Please insulate the top of the incubator's heater duct. Electrical parts share the space with it, and its heat belongs in the chamber.

Zero is the middle of the duct's flat steel roof; x runs right, y back. The roof is 431 mm long in x and 221 mm wide. It lies between two chassis sides 432 mm apart, in which the air outlets reach 3 mm higher than the roof; that leak has to be closed too. The duct's long walls already carry 6 mm of foam outside, level with the roof.

These fittings are on the roof first: a thermal cut-out at (0, 91), 40 mm long in x and 18 mm wide; two grommets, 20 mm across, at (±90, 75); a probe with a 13 mm hexagon at (0, -42). Cables cross above, and the cover is 18 mm over the roof.

The heater below is regulated, and the cut-out trips at 120 °C. Yearly need: 400, one for each cabinet.

Closed-cell silicone foam suits the place: it stands 200 °C, against a cut-out at 120 °C, and is soft enough to seal. It is self-adhesive, so the roof needs no fixings.

The sheet is 433 mm long, 1 mm more than the space between the chassis sides. Each end is pressed on by 0.5 mm and covers the 3 mm of outlet that rises above the roof. In width it measures 221 + 2 × 6 = 233 mm, so it also covers the top edges of the foam on the walls.

At 6 mm thick it leaves 12 mm under the cover for the cables.

The fittings are in place when it is stuck down, so it has to pass over them. A window of 44 × 22 mm leaves 2 mm round the cut-out. Three holes of 21 mm take the grommets and the probe; one size serves all three. A steel-rule die cuts outline, window and holes in one stroke.

CAD program (build123d, mm):

```python
"""Roof lagging."""

from build123d import *

HALF = 220  # half the cabinet's width between its side mouldings
SHEET = 2
CHASSIS_HALF = HALF - 2
DUCT_HALF = 110
DUCT_T = 1
LAG_T = 6
LAG_L = 2 * (CHASSIS_HALF - SHEET) + 1
GROMMETS = [(90, 75), (-90, 75)]
HEATER_R = 91
PROBE_AT = (0, -42)
CUTOUT_AT = (0, HEATER_R)
CUTOUT_EARS = 15
ROOF_LAG = (LAG_L, 2 * (DUCT_HALF + LAG_T) + DUCT_T)
LAG_WINDOW, LAG_HOLES = (2 * CUTOUT_EARS + 14, 22), {"roof": 21, "floor": 8}
UP = (0, 0, 1)
STANDING = (Align.CENTER, Align.CENTER, Align.MIN)


def on(point, way=UP):
    """A place at point whose z axis points along way."""
    return Location(Plane(point, z_dir=way))


def drill(points, d, depth, way=UP):
    """Holes in the part being built, from each point along way."""
    with Locations(*[on(p, way) for p in points]):
        Cylinder(d / 2, depth, align=STANDING, mode=Mode.SUBTRACT)


with BuildPart() as lagging:
    with BuildSketch():
        Rectangle(*ROOF_LAG)
        with Locations(CUTOUT_AT):
            Rectangle(*LAG_WINDOW, mode=Mode.SUBTRACT)
    extrude(amount=LAG_T)
    drill([*GROMMETS, PROBE_AT], LAG_HOLES["roof"], LAG_T)

result = lagging.part
```
